A 20 A single-pole breaker needs the half of its housing that carries the works; a cover closes it on Z 0. Origin below the handle, X toward the outgoing wire, Y toward the operator.

Breakers stand every 19.05 mm. The handle turns at (0, 23) on 3 mm trunnions reaching Z −9. A latch lever 1.2 thick turns on Z 0 at (−9.5, −4.5), the armature at (20.1, 19). Four arc plates, 0.8 thick, stand at X −4.5, −2, 0.5 and 3, from Y −28 to −16. A spring clip in the foot grips a rail crowned at (38, −39). The wire lug is at X 52.4, its wire at Y −23.5. The load conductor's top is at Y 19.75; an earthed plate lies at Y 27.

A 10 kA fault strikes an arc and raises an assumed 3 bar. Gas must leave at the wire's end, away from operator and live bus. Yearly need: 456,000.

An arc burns inside, so I choose BMC, a glass-filled thermoset that does not melt, injection moulded. The half is 9.4 mm deep, so two make 18.8 in a 19.05 mm space. The chamber is 7.4 deep, which leaves 2 mm side walls.

The three pivots are moulded in: a through hole for the trunnion on this side, a 3.2 mm post for the latch lever that reaches past Z 0 into the cover, and a 2.5 mm post for the armature. Each arc plate has its own slot.

A baffle leads the gas under the trip parts to a channel that opens at the wire's end. Over most of the seam that faces the bus, a rebate 2.1 mm deep takes a lip of the cover, which blocks the straight way out. Four rivets hold the halves and two pegs locate them.

The seam above the load conductor is 6.65 mm long. That is short as creepage to the earthed plate and has to be proved.

CAD program (FreeCAD, mm):

```python
"""Breaker case. Its post carries the cradle; two pegs locate the cover, and a rebate takes its lip."""

from math import degrees, radians, tan
import FreeCAD as App
import Part
from FreeCAD import Vector

DRAFT = 0.5
WALL, WEB, ROOT, MOULD_PLAY = 2.5, 1.8, 0.6, 0.25
RAIL_DEPTH = 31.5
DEAD_FRONT_DEPTH = 115
BUS_THICK = 6.35
FLOOR_DEPTH = RAIL_DEPTH + WALL
BUS_DEPTH = FLOOR_DEPTH + BUS_THICK
CLIP_RAIL_X = 89
CLIP_RAIL_HEIGHT = 17.5
BARRIER_HEIGHT = 22
PAD_HEIGHT = 11.5
LINE_SCREW_X = 14.2
POLE_X, POLE_DEPTH = 51, 88
CASE_HALF, ROOM_HALF = 9.4, 7.4
CASE_LINE_END, CASE_LOAD_END, CASE_STEP_X, CASE_STEP_Y = -29.5, 58.5, 48.5, -8.5
CASE_SHOULDER, NOSE_HALF, NOSE_TOP = DEAD_FRONT_DEPTH - POLE_DEPTH - 0.5, 17, 32
CASE_SOLE = RAIL_DEPTH + CLIP_RAIL_HEIGHT - POLE_DEPTH
CASE_CHIN, CASE_CORNER, CASE_PLAY = BUS_DEPTH + BARRIER_HEIGHT - POLE_DEPTH + 0.15, 0.8, 0.1
CASE_THROAT_XS = (-8.8, -7.3, -3)
CASE_THROAT_Y = -31.5
CLIP_PLACE = Vector(CLIP_RAIL_X - POLE_X, CASE_SOLE, 0)
CASE_FOOT_XS, CASE_FOOT_DROP, CASE_FOOT_HALF, CASE_FOOT_NOTCH = (-9.5, 6.5), 5.5, 6, 3.6
CLIP_THICK = 0.5
CLIP_WIDTH = 8
CLIP_RADIUS = 2
CLIP_WAIST = 2.4
CLIP_REACH = 8
CLIP_LEAN = 22
CLIP_ROOM = 0.7
CASE_RIVETS, CASE_RIVET_D, CASE_RIVET_SEAT, CASE_RIVET_GRIP = [(-25, 8), (12, 22), (10.5, -29.5), (34.5, -30.8)], 2.5, 4.8, 15.4
CASE_PEGS, CASE_PEG = [(-19, 8), (31.4, -40)], 2
SEAM_WALL, SEAM_LIP, SEAM_LAP, SEAM_PLAY, SEAM_GAP_XS = 2.8, 1.3, 2, 0.15, (-27, -9.5)
VENT_Y, VENT_X, VENT_HALF, BAFFLE_X, BAFFLE_YS, BAFFLE_RAMP = CASE_SOLE + SEAM_WALL, 21, 4, 5.5, (-32.5, -25), 2
TRIP_FLOOR_Y, TRIP_LEDGE_Y, TRIP_STEP_X, TRIP_STEP_Y, TRIP_FIN_XS, TRIP_FIN_Y = -28, 4.5, 18.5, -26.5, (26, 28.4), 7.5
ROOM_THROAT_XS, PILLAR_HALF, ANVIL_X, ANVIL_Y = (-6.1, -5, -1.1, 1.9), 3.5, -16, -19
WIRE_ENTRY, LUG_SCREW_ENTRY, CALIBRATION_HOLE, CALIBRATION_WELL = 6, 5.6, 3.4, 9
HANDLE_PIVOT = (0, 23)
HANDLE_LEAN = 17
OVERTRAVEL = 2
KNOB_HALF = 3.5
KNOB_TOP = 24
TRUNNION = 3
DRUM_R = 7
CHEEK_ANGLE = -7
CHEEK_HALF = 3.2
CRADLE_PIVOT = (-9.5, -4.5)
CRADLE_POST = 3.2
CRADLE_BOSS = 6.4
CRADLE_RESET = 3
RESET_R = 16.8
RESET_PIN = 2
ARMATURE_PIVOT = (20.1, 19)
ARMATURE_POST = 2.5
ARMATURE_SWING = 10
TRIP_GAP = 0.1
ARMATURE_HOOK_YS = (-25.8, -21.2)
YOKE_THICK = 2
YOKE_PEG = 2
YOKE_PEGS = [(29, -13), (29, 0)]
LEVER_HALF = 3.5
STEEL = 1.2
COPPER = 1.5
CONTACT_X = -10.2
CONTACT_Y = -17
CONTACT_HALF = 3
TIP_THICK = 1.2
LINE_STRAP_WIDTH = 8.5
LOAD_STRAP_WIDTH = 6
LOAD_HEAD_WIDTH = 11
LINE_FOOT_Y, LINE_RUN_Y, LINE_TOE, LINE_HEEL = BUS_DEPTH + PAD_HEIGHT - POLE_DEPTH, -22.4, 5, 5.7
LINE_THICK = 1.2
LINE_RAMP = 60
LINE_RELIEF = 2
BIMETAL_X = 29
BIMETAL_THICK = 1.1
BIMETAL_WIDTH = 9.5
LOAD_LEG_X = 41.5
LOAD_TOP_Y = 19
LOAD_RUN_Y = -26.25
CALIBRATION_Y = 12
LOAD_LEG_PLAY = 0.3
RETURN_Y = 11
RETURN_SEAT_X = 27
RETURN_D = 4
LOAD_LUG_X = 52.4
LOAD_LUG_YS = (-31.5, -16)
LOAD_LUG_LENGTH = 8
LOAD_LUG_WIDTH = 11.4
LOAD_WIRE_Y = -23.5
SPLITTERS, SPLITTER_X, SPLITTER_PITCH, SPLITTER_THICK, SPLITTER_YS, CHUTE_HALF, CHUTE_RIM = 4, -4.5, 2.5, 0.8, (-28, -16), 5.5, 2
SPLITTER_XS = [SPLITTER_X + k * SPLITTER_PITCH for k in range(SPLITTERS)]
HANDLE_OFF = 2 * HANDLE_LEAN
HANDLE_SWING = HANDLE_OFF + OVERTRAVEL
HANDLE_PLACE = App.Placement(Vector(*HANDLE_PIVOT), App.Rotation(HANDLE_LEAN, 0, 0))
CHEEK = App.Placement(Vector(), App.Rotation(CHEEK_ANGLE - HANDLE_OFF, 0, 0))
RESET_PIN_AT = (HANDLE_PLACE * CHEEK).multVec(Vector(-CHEEK_HALF - RESET_PIN / 2, -RESET_R, 0))


def rounded(points, radius, sharp=()):
    """A profile, counterclockwise. Each corner has the centre of its arc, the inward normals of its two sides,
    and its radius, which is negative where the profile is hollow."""
    corners = [(Vector(*p), 0 if p in sharp else radius) for p in points]
    if sum(a.x * b.y - b.x * a.y for (a, _), (b, _) in zip(corners, corners[1:] + corners[:1])) < 0:
        corners.reverse()
    profile = []
    for k, (corner, r) in enumerate(corners):
        before, after = corner - corners[k - 1][0], corners[(k + 1) % len(corners)][0] - corner
        n0, n1 = Vector(-before.y, before.x, 0).normalize(), Vector(-after.y, after.x, 0).normalize()
        if n0.cross(n1).z < 0:
            r = -r
        profile.append((corner + (n0 + n1) * (r / (1 + n0.dot(n1))), n0, n1, r))
    return profile


def outline(points):
    return rounded(points, 0)


def patch(x0, x1, y0, y1):
    return outline([(x0, y0), (x1, y0), (x1, y1), (x0, y1)])


def block(x0, x1, y0, y1, z0, z1):
    return Part.makeBox(x1 - x0, y1 - y0, z1 - z0, Vector(x0, y0, z0))


def discs(points, d, height, z=0, angle=0):
    """Round pegs or holes, downward if height is negative; with an angle they narrow away from z."""
    r, long, way = d / 2, abs(height), Vector(0, 0, height)
    if angle:
        return [Part.makeCone(r, r - long * tan(radians(angle)), long, Vector(x, y, z), way) for x, y in points]
    return [Part.makeCylinder(r, long, Vector(x, y, z), way) for x, y in points]


def drafted(profile, height, z=0, angle=DRAFT):
    """A moulded wall, boss or pocket: it narrows away from its profile, downward if height is negative."""
    faces, rims = [], []
    for at, inset in ((z, 0), (z + height, abs(height) * tan(radians(angle)))):
        # Start, middle and end of each corner's arc
        rim = []
        for centre, n0, n1, r in profile:
            centre = centre + Vector(0, 0, at)
            if r:
                rim.append([centre - n * (r - inset) for n in (n0, (n0 + n1).normalize(), n1)])
            else:
                rim.append([centre + (n0 + n1) * (inset / (1 + n0.dot(n1)))] * 3)
        edges = []
        for k, (start, middle, end) in enumerate(rim):
            edges.append(Part.makeLine(rim[k - 1][2], start))
            if profile[k][3]:
                edges.append(Part.Arc(start, middle, end).toShape())
        faces.append(Part.Face(Part.Wire(edges)))
        rims.append(rim)
    near, far = rims
    for k, (centre, n0, n1, r) in enumerate(profile):
        faces.append(Part.Face(Part.makePolygon([near[k - 1][2], near[k][0], far[k][0], far[k - 1][2], near[k - 1][2]])))
        if r:
            slope = Part.makeLine(near[k][0], far[k][0])
            faces.append(slope.revolve(centre, n0.cross(n1), degrees(n0.getAngle(n1))))
    return Part.makeSolid(Part.Shell(faces))


def mirrored(path):
    return path + [(-x, y) for x, y in reversed(path)]


LINE_POST_X, LINE_HOLE_X = CONTACT_X - TIP_THICK - LINE_THICK / 2, LINE_SCREW_X - POLE_X
LINE_KNEE_X, LINE_KNEE_Y, LINE_FIT = LINE_HOLE_X + LINE_HEEL, LINE_FOOT_Y + LINE_THICK / 2, LINE_THICK / 2 + CASE_PLAY
LINE_STRAP_PATH = [(LINE_HOLE_X - LINE_TOE, LINE_KNEE_Y), (LINE_KNEE_X, LINE_KNEE_Y), (LINE_KNEE_X + (LINE_RUN_Y - LINE_KNEE_Y) / tan(radians(LINE_RAMP)), LINE_RUN_Y),
                   (LINE_POST_X, LINE_RUN_Y), (LINE_POST_X, CONTACT_Y + CONTACT_HALF)]
HOOK_BACK_X, LOAD_SEAT_X = BIMETAL_X + BIMETAL_THICK + TRIP_GAP + STEEL, LOAD_LEG_X + COPPER / 2
HUB_HALF = STEEL / 2 + CASE_PLAY


def spots(place, *points):
    return [place.multVec(Vector(*p)) for p in points]


def swung(pivot, angle):
    return App.Placement(Vector(), App.Rotation(angle, 0, 0), Vector(*pivot))


def reset_pin_at(fall):
    return spots(swung(CRADLE_PIVOT, -fall), RESET_PIN_AT)[0]


def clip_jaw(y, out=0):
    """A point on the middle line of the rail clip's leaning jaw, or out beside it."""
    return CLIP_WAIST / 2 + out + (CLIP_REACH + y) * tan(radians(CLIP_LEAN)), y


CASE_OUTLINE = [(CASE_LINE_END, CASE_CHIN), *zip(CASE_THROAT_XS, (CASE_CHIN, CASE_THROAT_Y, CASE_THROAT_Y)), (0, CASE_SOLE), (CASE_LOAD_END, CASE_SOLE),
                (CASE_LOAD_END, CASE_STEP_Y), (CASE_STEP_X, CASE_STEP_Y), (CASE_STEP_X, CASE_SHOULDER),
                *mirrored([(NOSE_HALF, CASE_SHOULDER), (NOSE_HALF, NOSE_TOP)]), (CASE_LINE_END, CASE_SHOULDER)]


def seam_lap(deep, play=0):
    """The outer half of the wall, wherever the seam faces the bus: down the line end, round the arc chute and along the sole to the foot.
    It leaves out the line strap's groove."""
    left, right = SEAM_GAP_XS
    case = Part.Face(Part.makePolygon([Vector(x, y, -deep) for x, y in CASE_OUTLINE + CASE_OUTLINE[:1]]))
    inner = case.makeOffset2D(-SEAM_LIP - play).extrude(Vector(0, 0, deep))
    gap = block(left + play, right - play, CASE_CHIN - WALL, CASE_CHIN + WALL, -deep, 0)
    lap = block(CASE_LINE_END - 1, CLIP_RAIL_X - POLE_X + CASE_FOOT_XS[0] - WALL + play, CASE_SOLE - 1, CASE_SHOULDER - WALL + play, -deep, 0)
    return lap.cut(inner).cut(gap)


def breaker_block(side):
    """The outside of case or cover, with the foot that straddles the base's rail; they part on Z = 0."""
    (heel, toe), low, notch = CASE_FOOT_XS, -CASE_FOOT_DROP, CASE_FOOT_NOTCH / 2
    foot = [(heel, low), (heel, WALL), (toe, WALL), (toe, low), *mirrored([(notch, low), (notch, WALL / 2)])]
    part = drafted(rounded(CASE_OUTLINE, CASE_CORNER), side * CASE_HALF)
    part = part.fuse(drafted(rounded(foot, CASE_CORNER), side * CASE_FOOT_HALF).translated(CLIP_PLACE)).removeSplitter()
    for seat in discs(CASE_RIVETS, CASE_RIVET_SEAT, side * WALL, side * CASE_RIVET_GRIP / 2):
        part = part.cut(seat)
    return part


def chamber(side):
    """Room for the mechanism. A block backs the fixed contact, a pillar stops the cradle past its latch, and a baffle leads the arc gas under the trip unit.
    A fin hangs from the roof as the seat of the armature's spring. The far wall stops the armature's hook, and leaves the bimetal's tip 7.8 of travel.
    The seam over the load strap is 6.6 long, as creepage to the dead front."""
    fit, (under, lip), ((_, line_y), (top_x, top_y), *_) = COPPER / 2 + CASE_PLAY, BAFFLE_YS, CASE_RIVETS
    wall, roof, sill, anvil = CASE_LINE_END + SEAM_WALL, CASE_SHOULDER - WALL, LINE_RUN_Y - LINE_FIT, LINE_POST_X - LINE_FIT
    leg, top, (fin0, fin1) = LOAD_SEAT_X - CASE_PLAY, LOAD_TOP_Y + fit, TRIP_FIN_XS
    back = spots(swung(ARMATURE_PIVOT, ARMATURE_SWING), (HOOK_BACK_X, ARMATURE_HOOK_YS[0]))[0].x + BIMETAL_WIDTH / 2 * tan(radians(DRAFT))
    pillar, p = reset_pin_at(-CRADLE_RESET).x - LEVER_HALF, PILLAR_HALF
    throat = zip(ROOM_THROAT_XS, (sill, CASE_THROAT_Y + SEAM_WALL, CASE_THROAT_Y + SEAM_WALL, VENT_Y))
    room = rounded([(wall, roof), (wall, line_y + p), (pillar, line_y + p), (pillar, line_y - p), (wall, line_y - p), (wall, ANVIL_Y), (ANVIL_X, ANVIL_Y),
                    (ANVIL_X, CONTACT_Y + CONTACT_HALF), (anvil, CONTACT_Y + CONTACT_HALF), (anvil, sill), *throat, (VENT_X, VENT_Y), (VENT_X, under),
                    (BAFFLE_X + BAFFLE_RAMP, under), (BAFFLE_X, lip), (BAFFLE_X + WALL, lip), (BAFFLE_X + WALL, TRIP_STEP_Y), (TRIP_STEP_X, TRIP_STEP_Y),
                    (TRIP_STEP_X + BAFFLE_RAMP, TRIP_FLOOR_Y), (back, TRIP_FLOOR_Y), (back, TRIP_LEDGE_Y), (leg, TRIP_LEDGE_Y), (leg, top),
                    (fin1, top), (fin1, TRIP_FIN_Y), (fin0, TRIP_FIN_Y), (fin0, roof),
                    (top_x + p, roof), (top_x + p, top_y - p), (top_x - p, top_y - p), (top_x - p, roof)], ROOT, sharp=[(anvil, sill), (leg, TRIP_LEDGE_Y)])
    drum = discs([HANDLE_PIVOT], 2 * (DRUM_R + MOULD_PLAY + CASE_PLAY), side * ROOM_HALF, angle=DRAFT)
    return [drafted(room, side * ROOM_HALF), *drum]


def breaker_half(side):
    """What case and cover share: chamber, vent, pivots, and seats for straps, lug, yoke, splitter plates and rail clip."""
    # The lug has less play than the load strap's leg, so that the case takes the pull of the wire
    fit, play, (lug0, lug1), lug_half = COPPER / 2 + LOAD_LEG_PLAY, CASE_PLAY, LOAD_LUG_YS, LOAD_LUG_LENGTH / 2 + CASE_PLAY
    # The slot's ends stop the knob: at ON, and past OFF where the cradle relatches
    slot = [p for x, turn, radii in ((-KNOB_HALF - 0.03, 0, (KNOB_HALF, KNOB_TOP)), (KNOB_HALF + 0.03, -HANDLE_SWING, (KNOB_TOP, KNOB_HALF)))
            for p in spots(HANDLE_PLACE * App.Placement(Vector(), App.Rotation(turn, 0, 0)), *[(x, r) for r in radii])]
    floor, (low, high) = side * ROOM_HALF, SPLITTER_YS
    knee, hip = (Vector(*corner) for corner in LINE_STRAP_PATH[1:3])
    mitre, roof = Vector(-LINE_FIT * tan(radians(LINE_RAMP / 2)), LINE_FIT, 0), LINE_RUN_Y + LINE_FIT
    line_groove = [knee - mitre, hip - mitre, (LINE_POST_X, LINE_RUN_Y - LINE_FIT), (LINE_POST_X, roof + LINE_RELIEF), (LINE_POST_X - LINE_RELIEF, roof), hip + mitre, knee + mitre]
    # The dovetail holds the rail clip by its shoulders, and stands further off toward the lips, where the jaws spread
    dovetail = mirrored([clip_jaw(-CLIP_REACH, CLIP_THICK / 2 + CLIP_ROOM), clip_jaw(CLIP_THICK + 2 * play, CLIP_THICK / 2)])
    load_groove = [(LOAD_LEG_X - fit, TRIP_LEDGE_Y + 1), (LOAD_LEG_X - fit, LOAD_RUN_Y - fit), (LOAD_LUG_X, LOAD_RUN_Y - fit), (LOAD_LUG_X, LOAD_RUN_Y + WALL),
                   (LOAD_LEG_X + fit, LOAD_RUN_Y + WALL), (LOAD_LEG_X + fit, TRIP_LEDGE_Y + 1)]
    part = breaker_block(side)
    for pocket in (*chamber(side),
                   drafted(outline(slot), side * (KNOB_HALF + 2 * play)),
                   drafted(outline(line_groove), side * (LINE_STRAP_WIDTH / 2 + 2 * play)),
                   drafted(outline(load_groove), side * (LOAD_STRAP_WIDTH / 2 + 2 * play)),
                   drafted(patch(LOAD_LUG_X - lug_half, LOAD_LUG_X + lug_half, lug0 - play, lug1 + play), side * (LOAD_LUG_WIDTH / 2 + 2 * play)),
                   drafted(rounded(dovetail, CLIP_RADIUS + CLIP_THICK, sharp=(dovetail[0], dovetail[-1])), side * (CLIP_WIDTH / 2 + 2 * play)).translated(CLIP_PLACE),
                   drafted(patch(VENT_X - 1, CASE_LOAD_END + 1, VENT_Y, VENT_Y + WALL), side * VENT_HALF)):
        part = part.cut(pocket)
    # The seat of the load strap's head has no draft
    seat = side * (LOAD_HEAD_WIDTH / 2 + 2 * play)
    part = part.cut(block(LOAD_LEG_X, LOAD_SEAT_X, TRIP_LEDGE_Y + MOULD_PLAY, LOAD_TOP_Y, min(seat, 0), max(seat, 0)))
    # The arc chute's cheek holds each plate in a slot of its own
    cheek = patch(SPLITTER_XS[0] - CHUTE_RIM, SPLITTER_XS[-1] + 2 * CHUTE_RIM, low - CHUTE_RIM, high + CHUTE_RIM)
    part = part.fuse(drafted(cheek, side * CHUTE_HALF - floor, floor)).removeSplitter()
    half = (SPLITTER_THICK + MOULD_PLAY) / 2
    for x in SPLITTER_XS:
        part = part.cut(block(x - half, x + half, low - play, high + play, min(floor, 0), max(floor, 0)))
    rib = patch(CASE_LINE_END + 1, CRADLE_PIVOT[0], CRADLE_PIVOT[1] - WEB / 2, CRADLE_PIVOT[1] + WEB / 2)
    for boss in (*discs([CRADLE_PIVOT], CRADLE_BOSS, side * HUB_HALF - floor, floor, DRAFT),
                 drafted(rib, side * (HUB_HALF + 1) - floor, floor),
                 *discs([ARMATURE_PIVOT], ARMATURE_POST, -side * (STEEL + 1), floor),
                 *discs(YOKE_PEGS, YOKE_PEG - play, -side * YOKE_THICK, floor)):
        part = part.fuse(boss)
    part = part.removeSplitter()
    # Whole holes for the trunnion and the rivets; half holes: wire, lug screw, calibration screw, the well of its nut, seat of the armature's spring
    along_x, along_y = Vector(1, 0, 0), Vector(0, 1, 0)
    for hole in (*discs([HANDLE_PIVOT], TRUNNION + 2 * play, side * WALL, floor, DRAFT),
                 Part.makeCylinder(WIRE_ENTRY / 2, LOAD_LUG_LENGTH, Vector(LOAD_LUG_X, LOAD_WIRE_Y, 0), along_x),
                 Part.makeCylinder(LUG_SCREW_ENTRY / 2, CASE_STEP_Y + 1 - lug1, Vector(LOAD_LUG_X, lug1, 0), along_y),
                 Part.makeCylinder(CALIBRATION_HOLE / 2, 2 * WALL, Vector(LOAD_LEG_X, CALIBRATION_Y, 0), along_x),
                 Part.makeCylinder(CALIBRATION_WELL / 2, 2 * WALL, Vector(LOAD_SEAT_X + WALL, CALIBRATION_Y, 0), along_x),
                 Part.makeCylinder((RETURN_D + 4 * play) / 2, WALL, Vector(RETURN_SEAT_X - WALL, RETURN_Y, 0), along_x),
                 *discs(CASE_RIVETS, CASE_RIVET_D + 0.25, side * CASE_HALF, angle=DRAFT)):
        part = part.cut(hole)
    return part


part = breaker_half(-1)
part = part.cut(seam_lap(SEAM_LAP + CASE_PLAY, SEAM_PLAY))
for peg in (*discs([CRADLE_PIVOT], CRADLE_POST, CRADLE_POST - 2 * CASE_PLAY, -HUB_HALF),
            *discs(CASE_PEGS, CASE_PEG, CASE_PEG, angle=2)):
    part = part.fuse(peg)

result = part.removeSplitter()
Part.show(result)
```
